Background: below a powered knee, a free hinge lets the shin part follow a bowed leg while the knee's torque crosses it. This piece is the hinge's lower half. Datum: knee axis x = 0, x down the shin, z outward.
- Hinge: a 6 mm fore-and-aft pin at x 50, z 21.5, in a fork 44 wide with a gap of 24.2. The fork's square ends reach x 56 and z 15.5 to 27.5.
- Swing: at least 10 deg each way, then a firm stop.
- Below it, a flat tongue 22 wide lies at z 15.5 to 20.5 from x 61 on, with M3 threads at x 66 and 78.
- Torque: 16.5 N m about the knee's axis, both ways.
- At the knee's 122 deg limit, a cover lies over the link: underside z 28, edge parallel to the thigh and 38 mm from the knee axis. A lid with the same edge lies under the link, its top at z 14.
- The shin shell begins at x 87.
- Same piece for both legs; 300 a year.

All of the knee's torque goes through this small piece, so it is milled from 7075 and anodised.

The knuckle is 22 mm wide and bored 8 mm for two flanged bushes, which fill the fork's gap. Behind it a shoulder the full 44 mm wide starts at x 57, 1 mm from the fork's ends; their corners meet it at 10.6 deg.

Two M3 screws 12 mm apart would each see 16.5 / 0.012 = 1,375 N if they took the torque alone. So the tongue lies in a 22.08 mm wide pocket that keys it, and the screws only hold it there. Their heads sink 3 mm, flush.

At full bend with the hinge tilted outward, the shoulder's corners would rise past z 28 and strike the cover. I cut them back by 3.5 × 5.5 mm. The knuckle's upper edge is rounded to 5 mm, so it rises by only 0.2 mm as it swings, and stays under the cover. Below x 65 the link tapers from 44 to 32 mm and ends at x 84.

The model, in CadQuery:

```python
"""Shank link."""

import cadquery as cq

SHANK_HINGE_X, SHANK_HINGE_Z = 50, 21.5
HINGE_HALF, KNUCKLE_HALF, FORK_HALF = 22, 11, 12.1
LUG = 6
LUG_STOP = 7
KNUCKLE_ROUND = 5
HINGE_BUSH = (6, 8, 6, 12, 1)  # bore, outside, length, flange, its thickness
CLEAR = {2: 2.2, 2.5: 2.9, 3: 3.4, 4: 4.5, 5: 5.5}

LINK_WAIST, LINK_END, LINK_END_HALF = 65, 84, 16
LINK_SCREWS = [(66, 0), (78, 0)]
LINK_RELIEF = (3.5, 5.5)  # the shoulder's corners pass cover and lid at full bend: along, across
TONGUE_X, TONGUE_HALF, TONGUE_Z = (61, 140), 11, (15.5, 20.5)


def knuckle_barrel(x, z):
    """Rounds the outer edge of a knuckle that points up the limb, so that it rises by only 0.2 mm as the hinge swings."""
    x0, z1, r = x - LUG, z + LUG, KNUCKLE_ROUND
    return (
        cq.Workplane("XZ")
        .moveTo(x0 - 1, z1 - r)
        .lineTo(x0, z1 - r)
        .radiusArc((x0 + r, z1), r)
        .lineTo(x0 + r, z1 + 1)
        .lineTo(x0 - 1, z1 + 1)
        .close()
        .extrude(HINGE_HALF, both=True)
    )


low, top = SHANK_HINGE_Z - LUG, SHANK_HINGE_Z + LUG
tip, stop = SHANK_HINGE_X - LUG, SHANK_HINGE_X + LUG_STOP

# The middle of a hinge, on a shoulder that stops the fork
link = (
    cq.Workplane("XY", origin=(0, 0, low))
    .moveTo(tip, -KNUCKLE_HALF)
    .lineTo(tip, KNUCKLE_HALF)
    .lineTo(stop, KNUCKLE_HALF)
    .lineTo(stop, HINGE_HALF - LINK_RELIEF[1])
    .lineTo(stop + LINK_RELIEF[0], HINGE_HALF)
    .lineTo(LINK_WAIST, HINGE_HALF)
    .radiusArc((LINK_END, LINK_END_HALF), -45)
    .lineTo(LINK_END, -LINK_END_HALF)
    .radiusArc((LINK_WAIST, -HINGE_HALF), -45)
    .lineTo(stop + LINK_RELIEF[0], -HINGE_HALF)
    .lineTo(stop, -HINGE_HALF + LINK_RELIEF[1])
    .lineTo(stop, -KNUCKLE_HALF)
    .close()
    .extrude(2 * LUG)
)
link = link.edges("|Z and <X").fillet(1)
link = (
    link.edges("|Z")
    .edges(cq.selectors.BoxSelector((stop - 0.01, -FORK_HALF, low), (stop + 0.01, FORK_HALF, top)))
    .fillet(1.55)
)

bush = (
    cq.Workplane("XZ", origin=(SHANK_HINGE_X, 0, SHANK_HINGE_Z))
    .circle(HINGE_BUSH[1] / 2)
    .extrude(HINGE_HALF, both=True)
)
link = link.cut(bush).cut(knuckle_barrel(SHANK_HINGE_X, SHANK_HINGE_Z))

# keys the tongue
tongue = (
    cq.Workplane("XY", origin=(TONGUE_X[0] - 0.3, 0, 0))
    .box(TONGUE_X[1] - TONGUE_X[0] + 0.3, 2 * (TONGUE_HALF + 0.04), TONGUE_Z[1], centered=(False, True, False))
    .edges("|Z")
    .fillet(3.5)
)
link = link.cut(tongue)

screws = (
    cq.Workplane("XY", origin=(0, 0, low))
    .pushPoints(LINK_SCREWS)
    .circle(CLEAR[3] / 2)
    .extrude(top - low)
)
heads = (
    cq.Workplane("XY", origin=(0, 0, top - 3))
    .pushPoints(LINK_SCREWS)
    .circle(6 / 2)
    .extrude(3)
)
result = link.cut(screws).cut(heads)
```
